This upright post carries a touch probe beside a welding torch and sets the probe's height.

All heights are from the axis of the arm's rod.

- A split clamp with a 22 mm bore grips the post from 20 to 52 mm above that axis.
- The probe's flat top must be settable anywhere from 80 to 26 mm below the axis, with the clamp's full length gripping.
- The probe hangs from an M8 stud, 14 mm long, in its top: midway across the 44 mm width, and 25 mm from the front of the 110 mm length.
- Probe weight is about 4 N; its stylus is pushed lightly by the seam.
- Above the clamp there is free space.
- The post is slid and turned by hand in dusty air.

The maker needs 150 a year.

The lowest setting fixes the length: from 80 mm below the axis to the clamp's upper face, 52 mm above it, is 132 mm. The top chamfer would take the last 1 mm of that and leave only 31 of the clamp's 32 mm gripping, so I make the post 133 mm long: its chamfer then stands just above the clamp. At the highest setting the post simply stands 54 mm further out at the top.

The clamp fixes the diameter. It measures 21.96 mm over its coat, so it slides freely in 22 mm and a small pull on the clamp holds it. At 4 N strength plays no part, so 6061 is chosen for its weight at the end of an arm. Hard anodising, 0.04 mm thick, keeps clamp and dust from scoring it. Half of the coat grows outward, 0.02 mm a side, so I turn the post to 21.92 mm first; the thread is plugged while it is coated.

One end is tapped M8, 20 mm deep. The 14 mm stud then never bottoms, and the probe's top seats on the post's end face, which keeps it square. Both ends are chamfered 1 mm to enter the clamp. The post is plain otherwise, so that it can be turned to any angle.

The part in build123d (millimetres):

```python
"""Probe post, upright. z = 0 is its lower, tapped end, where the probe's top seats, and not the axis of the arm's rod."""

from build123d import *

X, Y, Z = Vector(1, 0, 0), Vector(0, 1, 0), Vector(0, 0, 1)
CUT = Mode.SUBTRACT
LEAD_IN = 0.5
EDGE = 1
ROD_D, ROD_PLAY = 22, 0.04
POST_LENGTH = 133  # at the lowest setting the top chamfer stands clear above the clamp
POST_TAPPED = 20


def facing(point, way, turn=0):
    """A place whose z axis points that way; its x axis is y where z lies along x, and x where z lies along y or z."""
    way = Vector(way).normalized()
    side = Y if abs(way.X) > 0.5 else X
    return Plane(point, side - way * side.dot(way), way).location * Rot(0, 0, turn)


def outline(corners):
    """A face through corners (u, v) or (u, v, radius)."""
    with BuildSketch() as sketch:
        with BuildLine():
            Polyline([c[:2] for c in corners], close=True)
        make_face()
        for u, v, radius in (c for c in corners if len(c) == 3 and c[2]):
            fillet(sketch.vertices().sort_by_distance((u, v, 0))[0], radius)
    return sketch.face()


def turned(profile, place=Location(), mode=Mode.ADD):
    """Revolves corners (radius, z) about the z axis of a place."""
    revolve(place * Plane.XZ.location * outline(profile), place.z_axis, mode=mode)


def boss(diameter, points, way, length, mode=Mode.ADD):
    with Locations([facing(p, way) for p in points]):
        Cylinder(diameter / 2, length, align=(Align.CENTER, Align.CENTER, Align.MIN), mode=mode)


def holes(diameter, points, way, depth):
    boss(diameter, points, way, depth, CUT)


def shaft_profile(steps, start=0, bore=0, edge=LEAD_IN):
    """Corners of a turned piece from its steps (diameter, z where it ends), chamfered at both ends."""
    corners, z = [], start
    for diameter, end in steps:
        corners += [(diameter / 2, z), (diameter / 2, end)]
        z = end
    (first, _), (last, _) = corners[0], corners[-1]
    return [(bore / 2, start), (first - edge, start), (first, start + edge), *corners[1:-1], (last, z - edge), (last - edge, z), (bore / 2, z)]


with BuildPart() as post:
    turned(shaft_profile([(ROD_D - ROD_PLAY, POST_LENGTH)], edge=EDGE))
    holes(8, [(0, 0, 0)], Z, POST_TAPPED)

result = post.part
```
